- Some joints of a hand-guided arm must turn further than a lug in an arc groove allows. This loose part goes between lug and groove and adds 118° of travel each way.
- Datum: the joint axis. Lug, on one side: centred at radius 16.25, 4.3 wide, 30° between its end centres, 2.4 high.
- Groove, on the other side: same radius, 4.6 wide, 2.4 deep.
- Axial room between the two faces: 2.8 for one part. In one joint two are stacked in 5.4, the first driving the second.
- Inside it turns a steel shaft flange of 24; outside is a bore of 37.
- Worst load: 17 N m against the stop, at the hand's full push. It slides in grease on aluminium and steel.
- Yearly need: 400.

To work between the existing lug and groove, and also in a stack, the ring must receive a lug on one face and offer an identical one on the other. So its own lug copies the given one: 4.3 wide, 2.4 high, 30° long.

The body is 2.4 thick, which fits the 2.8 gap, and two fit in 5.4. A slim hoop with a 24.1 bore runs on the shaft flange. On one side it widens to a sector of 36.8 diameter, whose two flanks are hollowed to the lug's round end. The driving lug swings 118° each way from the middle before it meets a flank. The ring's lug stands on the middle of that sector, where there is most metal.

17 N m at 16.25 is 1,050 N. On 4.3 x 2.2 of contact that makes 110 MPa, which phosphor bronze takes, and it slides well on both neighbours. The ring is turned and milled on the bar's end, then parted off.

The part in OpenSCAD (millimetres):

```openscad
// Stop ring. It floats on the shaft's flange; its own lug stands on the sector's middle.

$fn = 360;
eps = 0.01;

TRAVEL_WRIST = 124;
TRAVEL_HANDLE = 360;
TUBE_D = 40;
FLANGE_PCD = 32.5;
LUG_W = 4.3;
LUG_H = 2.4;
LUG_ARC = 30;
STOP_GROOVE_W = 4.6;
RING_T = 2.4;
RING_BORE = 24.1;
RING_D = 36.8;
RING_HORN = 6;
RING_PLAY = 0.1;
RING_TRAVEL = (TRAVEL_HANDLE - TRAVEL_WRIST) / 2;  // so that wrist and handle have the same groove

function polar(radius, angle) = radius * [cos(angle), sin(angle)];

module arc_slot(radius, width, arc) {
    steps = ceil(arc * $fn / 360);
    polygon(concat(
        [for (i = [0:steps]) polar(radius + width / 2, arc * (i / steps - 0.5))],
        [for (i = [0:steps]) polar(radius - width / 2, arc * (0.5 - i / steps))]
    ));
    for (end = [-arc / 2, arc / 2])
        rotate(end) translate([radius, 0]) circle(d = width);
}

module lug_outline() {
    arc_slot(FLANGE_PCD / 2, LUG_W, LUG_ARC);
}

// The arc between the centres of a stop groove's ends.
function stop_arc(travel) =
    LUG_ARC + 2 * (travel - (STOP_GROOVE_W - LUG_W) / FLANGE_PCD * 180 / PI);

// A hoop with a sector, whose hollow flanks take the lug before it.
module ring_outline() {
    arc = stop_arc(RING_TRAVEL + RING_PLAY);
    horn = arc / 2 + RING_HORN;
    difference() {
        union() {
            intersection() {
                polygon([[0, 0], polar(TUBE_D, horn), [-TUBE_D, 0], polar(TUBE_D, -horn)]);
                circle(d = RING_D);
            }
            circle(d = FLANGE_PCD);
        }
        arc_slot(FLANGE_PCD / 2, STOP_GROOVE_W, arc);
        circle(d = RING_BORE);
    }
}

module ring() {
    linear_extrude(RING_T) ring_outline();
    translate([0, 0, RING_T - eps])
        linear_extrude(LUG_H + eps) rotate(180) lug_outline();
}

ring();
```
